We need the cover over the satellite antenna of an inspection drone, 1,500 a year. It is bonded on a flat plinth on the roof. Take the plinth's face as z = 0 and the centre of an upward window as x = y = 0, with the nose toward -y.

The plinth's edge runs through (0, -57), (±23, -45), (±20.5, 29) and (±11, 36). An opening in it lies under most of the cover. The antenna's top is 13 mm below the plinth at y = -33.5, and it must see the sky through the cover.

The window is an oval of 23.8 x 15.8 mm, 1.9 mm thick, whose top lies at z = 8. A rangefinder is bonded under it with its flat top at z = 4.5. Its two 5.5 mm eyes stand at x = ±4.5 and rise 1.2 mm higher. Expect rain, sun and air at 45 °C.

The antenna looks through this piece, so metal and carbon fibre are out. I mould it in polycarbonate, which lets the signal pass and takes knocks.

It is a hollow tent with a 1.5 mm roof and 1.7 mm sides, open below. Its outline stays 0.7 mm inside the plinth's edge, and the wall's foot is the bonding face. The sides lean in 10°, which frees them from the mould. The top has a ridge along its middle and falls about 3° to each side, so rain runs off.

The window lies in a recess whose floor is at z = 6. That leaves 0.1 mm for adhesive under 1.9 mm of window and brings its top level with the ridge at z = 8. A ledge thickens the roof round the recess down to z = 4.6, where the rangefinder is bonded. The hole through the ledge is 20.8 x 12.8 mm. It clears both eyes, which reach 7.25 mm from the centre, and leaves a 1.5 mm rim under the window. The ledge runs out into the wall on a slope.

The part in build123d (millimetres):

```python
"""Roof panel, in the aircraft's coordinates: the plinth's face lies at z = 416 and the window's centre at x = 0, y = -28."""

import math
from build123d import *

DRAFT = 1.0
COVE = 0.8
GLUE = 0.1  # bond line
WALL = 1.5
PLINTH_Z = 416
PLINTH_TOP = [(0, -85, 2), (23, -73, 2), (20.5, 1, 5), (11, 8, 8)]
ROOF_TOP_Z, OVAL_Y, OVAL_LONG, OVAL_SHORT = 424, -28, 24, 16


def slope(degrees):
    return math.tan(math.radians(degrees))


def level(z):
    return Plane.XY.offset(z)


def outline(plane, corners):
    """A sketch through corners (u, v) or (u, v, radius)."""
    with BuildSketch(plane) as sketch:
        Polygon(*[c[:2] for c in corners], align=None)
        for u, v, radius in (c for c in corners if len(c) > 2 and c[2]):
            fillet(sketch.vertices().sort_by_distance((u, v, 0))[0], radius)
    return sketch.sketch


def both_sides(half):
    """A symmetric outline from its corners at u >= 0."""
    return [*half, *[(-c[0], *c[1:]) for c in half[::-1] if c[0]]]


def inset(corners, by, shrink=None):
    """An anticlockwise outline with its edges moved in by one amount, or by one each; its radii follow by shrink."""
    count = len(corners)
    amounts = by if isinstance(by, list) else [by] * count
    shrink = by if shrink is None else shrink
    ways = [Vector(b[0] - a[0], b[1] - a[1]).normalized() for a, b in zip(corners, [*corners[1:], corners[0]])]
    moved = []
    for k, corner in enumerate(corners):
        a, b = ways[k - 1], ways[k]
        turn = a.cross(b).Z
        shift = (b * amounts[k - 1] - a * amounts[k]) / turn
        radius = max(corner[2] - math.copysign(1, turn) * shrink, 0.5) if len(corner) > 2 and corner[2] else 0
        moved.append((corner[0] + shift.X, corner[1] + shift.Y, radius))
    return moved


def lofted(*sections):
    """A straight-sided solid through sections (plane, corners)."""
    with BuildPart() as solid:
        loft([outline(*section) for section in sections], ruled=True)
    return solid.part


def tapered(corners, z0, z1, draft=DRAFT):
    """An outline at z0, drawn to z1 with draft."""
    return lofted((level(z0), corners), (level(z1), inset(corners, abs(z1 - z0) * slope(draft))))


def creases(part, where=None, way=1, least=40):
    """The edges at which a part's faces meet in an inside (1) or outside (-1) corner of more than least degrees; where picks them by their middles."""
    sides, found = {}, ShapeList()
    for face in part.faces():
        for edge in face.edges():
            sides.setdefault(edge, []).append(face)
    for edge, faces in sides.items():
        if len(faces) == 2 and (where is None or where(edge @ 0.5)):
            first, second = (face.normal_at(edge @ 0.5) for face in faces)
            if first.get_angle(second) > least and way * first.cross(edge % 0.5).dot(second) > 0:
                found.append(edge)
    return found.sort_by(SortBy.LENGTH, reverse=True)


def eased(solid, radius, where=None, least=40):
    """A solid with its edges rounded; as a room, it leaves no sharp inside corner in the wall round it."""
    with BuildPart() as body:
        add(solid)
        if radius:
            fillet(creases(body.part, where, -1, least), radius)
    return body.part


def blunt(corners, radius):
    """An outline with no corner sharper than radius."""
    return [(u, v, max([radius, *rest])) for u, v, *rest in corners]


def roof_body(wall=0):
    """The dark panel over the satellite antenna: a low tent with a ridge along its middle."""
    plan = blunt(inset(both_sides(PLINTH_TOP), 0.7 + wall), 1.3)
    with BuildPart() as body:
        add(tapered(plan, PLINTH_Z + GLUE - wall, ROOF_TOP_Z + 1, 10))
        crest = [(-100, 405), (20, 405), (20, 418.5), (-12, ROOF_TOP_Z, 40), (-44, ROOF_TOP_Z, 60), (-100, 417.8)]
        add(lofted(*[(Plane.YZ.offset(x), inset(crest, wall + abs(x) * 0.05, wall)) for x in (-26, 0, 26)]), mode=Mode.INTERSECT)
    return body.part


def oval(z, grow=0):
    with BuildSketch(level(z)) as sketch, Locations((0, OVAL_Y)):
        Ellipse(OVAL_LONG / 2 + grow, OVAL_SHORT / 2 + grow)
    return sketch.sketch


with BuildPart() as panel:
    add(roof_body())
    add(eased(roof_body(WALL), COVE, lambda at: at.Z > PLINTH_Z), mode=Mode.SUBTRACT)
    loft([oval(ROOF_TOP_Z - 3.4, 0.8), oval(ROOF_TOP_Z - 1.4, 4.4)], ruled=True)  # the window's ledge, which runs out into the wall
    extrude(oval(ROOF_TOP_Z - 2), 3, mode=Mode.SUBTRACT)
    fillet(creases(panel.part), 3 * GLUE)
    extrude(oval(PLINTH_Z, -1.6), 7, mode=Mode.SUBTRACT)

result = panel.part
```
